Infrared sensors in a robot's nose and flanks look out through one long window in its bumper. Design that window. Distances are from the robot's vertical axis and the floor.

- The bumper's outside has a radius of 175 mm at height 21 and leans in by 0.6 degrees. The window must follow it.
- The opening runs from 33.85 to 59.15 high, round the front to 27.85 ahead of the axis on each side. From there to 46.15 ahead it drops to 25.85. Its edges flare slightly outward. Its rear ends lean forward by 0.6 degrees toward the top; the 27.85 is taken at height 21.
- Six upright bars cross the opening, with their faces 2.47 mm under the outside.
- The window is put on from the front, in one straight movement, past the bumper's lower band.
- It must pass infrared, hide the sensors and survive knocks against furniture.
- One per robot, 50,000 robots a year.

Polycarbonate takes knocks, and a dark grade that passes infrared hides what lies behind. It is moulded as one curved band, 2.35 mm thick. That leaves 0.12 mm for adhesive on the bars, and 0.15 mm round the edge.

The straight fitting movement decides the ends. A lobe that followed the curve inside would hit the bumper's lower band on the way in. The lobes therefore have flat backs, 168.7 mm from the middle plane, which slide past it.

Flat back and round front would meet in a feather edge 46 mm ahead of the axis, which would neither fill nor last. Each lobe's tip is thickened outward to a blunt 1.2 mm there, so it stands about 1 mm proud of the bumper. The mould's parting line steps down round the two lobes.

The part in build123d (millimetres):

```python
"""Bumper window."""

import math
from build123d import *

WALL = 2.5
DRAFT = 0.6
R = 175
SEAM = 21
TOP = 80
WINDOW_LOW, WINDOW_TOP, LOBE_LOW, LOBE_X, LOBE_Y = 34, 59, 26, (28, 46), 168.7


def tan(angle):
    return math.tan(math.radians(angle))


def polygon(points, radius=0):
    """A face through the points, facing +z; a third number is that corner's own radius."""
    if sum(a[0] * b[1] - b[0] * a[1] for a, b in zip(points, [*points[1:], points[0]])) < 0:
        points = points[::-1]
    face = Face(Wire.make_polygon([p[:2] for p in points]))
    for p in points:
        if r := p[2] if len(p) > 2 else radius:
            face = face.fillet_2d(r, [face.vertices().sort_by_distance((*p[:2], 0))[0]])
    return face


def rect(xs, ys, radius=0, grow=0):
    (x0, x1), (y0, y1) = sorted(xs), sorted(ys)
    return polygon([(x0 - grow, y0 - grow), (x1 + grow, y0 - grow), (x1 + grow, y1 + grow), (x0 - grow, y1 + grow)], radius and radius + grow)


def about(middle, half):
    return middle - half, middle + half


def prism(face, z0, z1, draft=DRAFT):
    """The face at z0, extruded to z1, narrowing by the draft (widening, if that is negative)."""
    way = (0, 0, 1 if z1 > z0 else -1)
    solid = Solid.extrude(face.face().moved(Pos(0, 0, z0)), (0, 0, z1 - z0))
    if not draft:
        return solid
    return solid.draft([f for f in solid.faces() if abs(f.normal_at().Z) < 0.5], Plane((0, 0, z0), z_dir=way), draft)


def block(xs, ys, zs):
    return prism(rect(xs, ys), *zs, 0)


def spun(profile, start=0, end=360, at=(0, 0)):
    """A profile of (radius, z) points, revolved about z."""
    return Pos(*at) * Rot(0, 0, start) * Solid.revolve(Plane.XZ * polygon(profile), end - start, Axis.Z)


def cut(*solids):
    add(list(solids), mode=Mode.SUBTRACT)


def keep(solid):
    add(solid, mode=Mode.INTERSECT)


WIDE = (-200, 200)


def wall_r(z, inset=0):
    return R - inset - (z - SEAM) * tan(DRAFT)


def wall_ring(z0, z1, outer, inner, start=0, end=360):
    """A band of the side wall, between two depths under its face."""
    return spun([(wall_r(z0, outer), z0), (wall_r(z1, outer), z1), (wall_r(z1, inner), z1), (wall_r(z0, inner), z0)], start, end)


def window_band(gap=0, back=0, reach=230):
    """The bumper's opening, which flares outward: a band that drops at each end for the wall sensor."""
    def flare(low, top):
        return spun([(R - 4, low + 0.4), (R + 1, low - 0.1), (reach, low - 0.1), (reach, top + 0.1), (R + 1, top + 0.1), (R - 4, top - 0.4)], -90, 90)

    lobes = [flare(LOBE_LOW - gap, WINDOW_LOW + 2) & block((0, LOBE_X[1] + gap), (s * back, s * reach), WIDE) for s in (1, -1)]
    return (flare(WINDOW_LOW - gap, WINDOW_TOP + gap) + lobes) & prism(rect((LOBE_X[0] - gap, reach + 9), about(0, reach + 9)), SEAM, TOP)


with BuildPart() as p:
    add(wall_ring(SEAM, TOP, 0, WALL - 0.15, -90, 90))
    keep(window_band(back=LOBE_Y))  # the lobes' flat backs slide past the bumper's wall
    cut(prism(rect((LOBE_X[1], 70), WIDE), WINDOW_LOW - 0.1, SEAM, -DRAFT))
    add([prism(rect((LOBE_X[1] - 8, LOBE_X[1]), (s * LOBE_Y, s * (LOBE_Y + 1.2))), LOBE_LOW + 0.3, WINDOW_LOW - 0.1) for s in (1, -1)])  # blunt tips

result = p.part
```
